The propulsion motor of a drone sits behind its tail cone. Your part joins the two and must come out with the motor for repair. Datum: the motor's seat is z 0, forward is negative, and the motor's axis is the centre.

The motor's foot is 28 mm across with four M3 threads on a 19 mm circle. Its three leads, 2.5 mm each, come forward at radius 15.4 on the starboard side. The tail cone ends in a printed plastic ring with a 40.3 mm bore, 20 mm deep from z 0. The ring has holes for one M3 screw from above and one from below, at z -9.

At peak the motor gives 1.8 N m and about 60 N of thrust, toward the nose. Its foot runs hot, and rain reaches it. We build 120 a year.

A hot motor foot on plastic would creep, so the part between them is metal. Aluminium 6061 carries the heat away and turns quickly from bar; black anodising protects it.

It is a cup, 40 mm outside and 16 long, with a 3 mm floor and wall. Its open end faces forward, so the four motor screws go in from inside, and there is room for their heads in the 34 mm bore. The floor has an 8 mm centre hole.

The two radial screws thread into the wall, where 3 mm gives six turns of M3. They take all the load: 1.8 N m at 20 mm radius is 45 N each, and thrust adds 30 N, together 54 N a screw.

A notch 10 mm wide and 5 deep, from radius 11.5 outward, passes the leads to starboard. It lies a quarter turn from the radial screws, clear of their threads. Small chamfers on both rims help the cup into the ring.

CAD program (build123d, mm):

```python
"""Pusher cup. z = 0 is the motor's seat; the cup reaches forward into the tail ring."""

from build123d import *

PORT, STARBOARD = SIDES = (-1, 1)
TAIL_X = 1280
CUP_D = 40
CUP_LENGTH = 16
CUP_WALL = 3
CUP_SCREW_X = 1271
PUSHER_PCD = 19
PUSHER_HOLES = [(a * PUSHER_PCD / 8**0.5, b * PUSHER_PCD / 8**0.5) for a in SIDES for b in SIDES]
CUP_NOTCH = (11.5, 10, 5)


def rod(start, way, d, length):
    return Solid.make_cylinder(d / 2, length, Plane(Vector(start), z_dir=Vector(way)))


def panel(x, y, r=0):
    """A rectangle between limits, with round corners."""
    (x0, x1), (y0, y1) = sorted(x), sorted(y)
    face = Face.make_rect(x1 - x0, y1 - y0, Plane(((x0 + x1) / 2, (y0 + y1) / 2, 0)))
    return face.fillet_2d(r, face.vertices()) if r else face


def about(middle, size):
    return middle - size / 2, middle + size / 2


def turned(profile):
    """A solid of revolution about z from (diameter, z) corners."""
    return Solid.revolve(Face(Wire.make_polygon([(d / 2, 0, z) for d, z in profile])), 360, Axis.Z)


CUP_CENTRE_HOLE = 8

with BuildPart() as part:
    add(turned([(0, 0), (CUP_D - 1, 0), (CUP_D, -0.5), (CUP_D, 0.5 - CUP_LENGTH), (CUP_D - 1, -CUP_LENGTH),
                (CUP_D - 2 * CUP_WALL, -CUP_LENGTH), (CUP_D - 2 * CUP_WALL, -CUP_WALL), (0, -CUP_WALL)]))
    Hole(CUP_CENTRE_HOLE / 2)
    with Locations(*PUSHER_HOLES):
        Hole(1.7, CUP_WALL)
    extrude(panel((CUP_NOTCH[0], CUP_D), about(0, CUP_NOTCH[1]), CUP_NOTCH[1] / 2 - 0.01), amount=CUP_NOTCH[2], dir=(0, 0, -1), mode=Mode.SUBTRACT)
    add(rod((0, -CUP_D, CUP_SCREW_X - TAIL_X), (0, 1, 0), 3, 2 * CUP_D), mode=Mode.SUBTRACT)  # M3

result = part.part
```
